A lever that hangs from a 35 mm pivot on a robot's turret lets it turn a full circle before a fixed post stops it. All contacts lie in one plane, 15 mm in front of the pad that the lever turns on. The post pushes the hanging end aside, to either side, and bears about 218 mm from the pivot in the worst case; the base's rim passes 228 mm below the pivot. At 17° of lean the lever must meet a crush buffer, 70 mm across, at 138 mm from the pivot. Forces then reach 215 kN from the buffer, 130 kN from the post and 99 kN at the pivot, at up to 42° of lean. A switch roller, 11 mm across and centred 48 mm to one side of the pivot, stays free up to about 12° and is pressed at least 2 mm by 17°. 300 a year.

Three jobs share one flat profile: tip, striker and cam. It is flame-cut from wear plate, and only the pivot's seat is bored. A thickness of 30 puts the plate's middle in the plane of the forces.

The tip is 40 wide and ends at 224, just above the rim. Its neck under the striker is the weakest place: 130 kN × 50 mm on 30 × 40 gives about 810 MPa, against a yield near 1,200. Above the striker the lever is 56 wide and sees about 540.

The striker is a round of radius 34, centred at 138. It stands proud of both flanks, so it alone touches the buffer and rolls on the cap while the lever leans further.

Round the pivot, the edge beside the roller is a flat about 41 from the middle, which leaves the roller 1.7 free. From its ends the edge rises to a radius of 46 between 14° and 20°, on both sides, so either direction presses the switch and keeps it pressed.

The model, in CadQuery:

```python
"""Stop lever."""

import math
import cadquery as cq


def polar(radius, angle, about=(0, 0)):
    return about[0] + radius * math.cos(math.radians(angle)), about[1] + radius * math.sin(math.radians(angle))


def hub(x, y, radius):
    """An outline wraps round this circle."""
    return x, y, radius, 0


def corner(x, y, radius=0):
    """An outline turns at this point, rounded."""
    return x, y, 0, radius


LEAD = 0.6  # depth of the lead-in at seats
STOP_LEVER_T = 30
STOP_LEVER_ARM = 138
STOP_LEVER_L = 224
STOP_PIVOT_D = 35
STOP_BOSS_D = 72
CAM_LOW, CAM_HIGH = 42, 46
CAM = [(CAM_HIGH, 46, 3), (CAM_HIGH, 33, 40), (CAM_HIGH, 20, 3), (CAM_LOW, 14, 3)]  # radius, angle, rounding
STRIKER = hub(0, -STOP_LEVER_ARM, 34)  # it stands proud of the flanks, so that it alone meets a buffer
STOP_LEVER = [hub(0, 0, STOP_BOSS_D / 2), *[corner(*polar(r, 180 - a), k) for r, a, k in CAM], *[corner(*polar(r, 180 + a), k) for r, a, k in CAM[::-1]], corner(-27, -45, 10),
              corner(-28, -105, 30), STRIKER, corner(-20, -168, 10), corner(-20, -STOP_LEVER_L, 3), corner(20, -STOP_LEVER_L, 3), corner(20, -168, 10), STRIKER, corner(28, -105, 30)]


def arcs(nodes):
    """The arcs of an anticlockwise outline: centre, radius (negative where hollow), heading in, turn. Straights join them."""
    headings = [math.degrees(math.atan2(b[1] - a[1], b[0] - a[0]) + math.asin((a[2] - b[2]) / math.dist(a[:2], b[:2]))) for a, b in zip(nodes, nodes[1:] + nodes[:1])]
    found = []
    for k, (x, y, radius, rounding) in enumerate(nodes):
        heading, centre = headings[k - 1], (x, y)
        turn = (headings[k] - heading) % 360
        if not radius:
            turn = (turn + 180) % 360 - 180
            radius = math.copysign(rounding, turn)
            centre = polar(radius, heading + 90, polar(-radius * math.tan(math.radians(turn / 2)), heading, centre))
        found.append((centre, radius, heading, turn))
    return found


def outline(nodes):
    """The closed outline of hubs and corners."""
    points = [[polar(radius, heading - 90 + turn * share, centre) for share in (0, 0.5, 1)] for centre, radius, heading, turn in arcs(nodes)]
    start, middle, end = points[0]
    path = cq.Workplane("XY").moveTo(*start).threePointArc(middle, end)
    for start, middle, end in points[1:]:
        path = path.lineTo(*start).threePointArc(middle, end)
    return path.close()


result = (
    outline(STOP_LEVER)
    .extrude(STOP_LEVER_T)
    .faces(">Z")
    .workplane(origin=(0, 0, STOP_LEVER_T))
    .cskHole(STOP_PIVOT_D, STOP_PIVOT_D + 2 * LEAD, 90)
)
```
